A motor drives a vacuum pump's orbiting scroll through one shaft with a crank pin 6 mm off its axis.

- Datum: front face of the rear bearing, forward positive.
- Rear bearing: bore 25 mm, −25.4 to 0. A shim of 0.5 to 1.5 mm, 1 mm nominal, lies in front and sets the scroll's position.
- Spacer, rotor and balance plates: bore about 22 mm, stacked from −25.4 to −109.1; 6 mm key; then an M20 × 1.5 nut.
- Front bearing: bore 30 mm, 51.9 to 67.9.
- Counterweight: bore 29.96 mm, 70.9 to 89.9, fitted warm, 8 mm key; both keys on the pin's side.
- Two scroll bearings: bore 25 mm, 101.7 to 131.7 on the pin, held by a washer and M8 screw.
- Loads: 3.5 N·m at 1,800 rpm, 1,180 N forward thrust. About 3 kg circles on the pin, so √((3 × 0.006 × 188²)² + (3.5 / 0.006)²) = 860 N pulls it sideways, turning with it. The gas's share acts at the middle of the scroll's wraps, at 171 mm.
- A 4 mm hex key must turn the shaft from behind.
- 4,000 a year.

Every part on the main axis goes on from behind, so the diameters step down that way: 30, 25, 22, then M20. A 44 mm collar stops the counterweight. It also covers the foot of the pin, which reaches 6 + 15.5 = 21.5 mm from the shaft's axis.

The shaft is turned from 42CrMo4 bar in one piece, the pin in a second setting 6 mm off centre. Journals are then ground. The wraps' middle lies 69 mm ahead of the pin's foot, and the two scroll bearings pass the tilt on to the pin. Bending stress is low all the same; with the whole side load out there, it is 860 × 69 / (π × 24³ / 32) = 44 N/mm² at the pin's 24 mm relief. The bearings set the diameters.

Bearing journals are 0.01 mm under the rings' bores. The side load turns with the shaft, so it does not make the inner rings creep, and they can slide on by hand.

The rear journal is 25.4 mm long, like its bearing. With any shim the ring stands 0.5 to 1.5 mm proud, so the nut always clamps it through the stack. Both keyways lie on the pin's side, which fixes the balance weights to the crank. A hex socket in the rear end takes the key.

The part in build123d (millimetres):

```python
"""Crankshaft. x runs forward along the shaft; the datum, the rear bearing's front face, lies at x = -170.9. The pin is offset toward +z."""

from math import radians, tan
from build123d import *

DRAFT = 1.5
BULKHEAD = (-196, -180)
HUB_END = -103
BEARINGS = {7205: (25, 33.6, 52, 15), 3305: (25, 36.8, 62, 25.4), 6206: (30, 40.2, 62, 16)}
SLIP = 0.01
NIP = 0.3
JOURNAL_R, FRONT_JOURNAL_R = (BEARINGS[3305][0] - SLIP) / 2, (BEARINGS[6206][0] - SLIP) / 2
THROW = 6
TIP_GAP = 0.2
TIPS = -22
PLATE = TIPS - TIP_GAP
ORBIT_SEAT = (-47, -17)
FRONT_BEARING = HUB_END - BEARINGS[6206][3]
REAR_BEARING = BULKHEAD[0] - NIP
REAR_SEAT, SHIM_T = REAR_BEARING + BEARINGS[3305][3], 1  # the shim is picked for each pump, 0.5 to 1.5, from the tip gap as gauged under the full thrust
COLLAR = (-81, -77)
STACK = -260
ROTOR_BORE = 22
TRIM_T = 20
SHAFT_END, KEY_SOCKET = -292.5, (4, 7)  # for a hex key, to turn the pump by hand
FRONT_KEY, REAR_KEY = (-90, 16, 8, 7, 4), (-250, 50, 6, 6, 3.5)  # DIN 6885: middle, length, width, height, depth in the shaft


def slope(length, angle=DRAFT):
    return length * tan(radians(angle))


def across(x):
    """The plane square to the shaft at station x; on it, a point is (y, z)."""
    return Plane.YZ.offset(x)


PITCHES = {3: 0.5, 4: 0.7, 5: 0.8, 6: 1, 8: 1.25}


def turned(profile, axis=Axis.Z):
    """A solid of revolution: (r, z) points about Z, or (r, x) points about X."""
    with BuildPart() as part:
        with BuildSketch(Plane.XZ if axis == Axis.Z else Plane.YX):
            with BuildLine():
                Polyline(profile, close=True)
            make_face()
        revolve(axis=axis)
    return part.part


def hole(at, along, d, depth, tap=0, ream=False, sink=0):
    """A drilled hole; tap is the depth of its thread, sink the diameter of its countersink."""
    return {"at": tuple(at), "along": tuple(along), "d": d, "depth": depth, "tap": tap, "ream": ream, "sink": sink}


def drilled(holes):
    """What the drills, taps and reamers take out."""
    cuts = []
    for h in holes:
        r, core = h["d"] / 2, (h["d"] - PITCHES[h["d"]] if h["tap"] else h["d"]) / 2
        thread = [(r, h["tap"]), (core, h["tap"])] if h["tap"] else []
        mouth = [(h["sink"] / 2 + 0.5, -0.5), (r, h["sink"] / 2 - r)] if h["sink"] else [(r, -0.5)]
        cuts.append(Plane(h["at"], z_dir=h["along"]).location * turned([(0, -0.5), *mouth, *thread, (core, h["depth"]), (0, h["depth"] + 0.6 * core)]))
    return cuts


def ring(r0, r1, x0, x1):
    return [(r0, x0), (r1, x0), (r1, x1), (r0, x1)]


PIN = (PLATE + ORBIT_SEAT[0], PLATE + ORBIT_SEAT[1] - 0.3)
THREAD_END, JOURNAL_END, SHOULDER = STACK - TRIM_T + 2.5, REAR_BEARING + 1, REAR_SEAT + SHIM_T  # with any shim, nut and spacer stay clear of the first two
SHAFT = [(9, SHAFT_END), (10, SHAFT_END + 1), (10, THREAD_END), (10.49, THREAD_END), (10.99, THREAD_END + 0.5), (10.99, JOURNAL_END), (12, JOURNAL_END), (JOURNAL_R, JOURNAL_END + 0.5),
         (JOURNAL_R, SHOULDER), (14.75, SHOULDER), (14.75, FRONT_BEARING - 2), (FRONT_JOURNAL_R, FRONT_BEARING - 1), (FRONT_JOURNAL_R, COLLAR[0]), (22, COLLAR[0]), (22, COLLAR[1])]
CRANK = [(15.5, COLLAR[1]), (15.5, PIN[0]), (JOURNAL_R, PIN[0]), (JOURNAL_R, PIN[1] - 0.5), (12, PIN[1])]
RELIEFS = [(8.8, THREAD_END - 3, THREAD_END), (12, SHOULDER - 2, SHOULDER), (14.5, COLLAR[0] - 2, COLLAR[0])]
PIN_RELIEF, PIN_HOLE = (12, PIN[0], PIN[0] + 2), hole((PIN[1], 0, THROW), (-1, 0, 0), 8, 21, 17)
SOCKET_HOLE, CENTRE_D = hole((SHAFT_END, 0, 0), (1, 0, 0), KEY_SOCKET[0], KEY_SOCKET[1] + 2), 5.5

with BuildPart() as shaft:
    add(turned([(0, SHAFT_END), *SHAFT, (0, COLLAR[1])], Axis.X))
    add([turned(ring(r, 16, x0, x1), Axis.X) for r, x0, x1 in RELIEFS], mode=Mode.SUBTRACT)
    with Locations((0, 0, THROW)):
        add(turned([(0, COLLAR[1]), *CRANK, (0, PIN[1])], Axis.X))
        add(turned(ring(PIN_RELIEF[0], 14, *PIN_RELIEF[1:]), Axis.X), mode=Mode.SUBTRACT)
    for (x, length, width, _, depth), r in ((FRONT_KEY, 15), (REAR_KEY, ROTOR_BORE / 2)):
        with BuildSketch(Plane.XY.offset(r - depth)):
            with Locations((x, 0)):
                SlotOverall(length, width)
        extrude(amount=depth, mode=Mode.SUBTRACT)
    add([*drilled([PIN_HOLE, SOCKET_HOLE]), turned([(0, SHAFT_END), (CENTRE_D / 2, SHAFT_END), (0, SHAFT_END + slope(CENTRE_D / 2, 60))], Axis.X)], mode=Mode.SUBTRACT)
    with BuildSketch(across(SHAFT_END)):
        RegularPolygon(KEY_SOCKET[0] / 2 + 0.03, 6, major_radius=False)
    extrude(amount=KEY_SOCKET[1], mode=Mode.SUBTRACT)

result = shaft.part
```
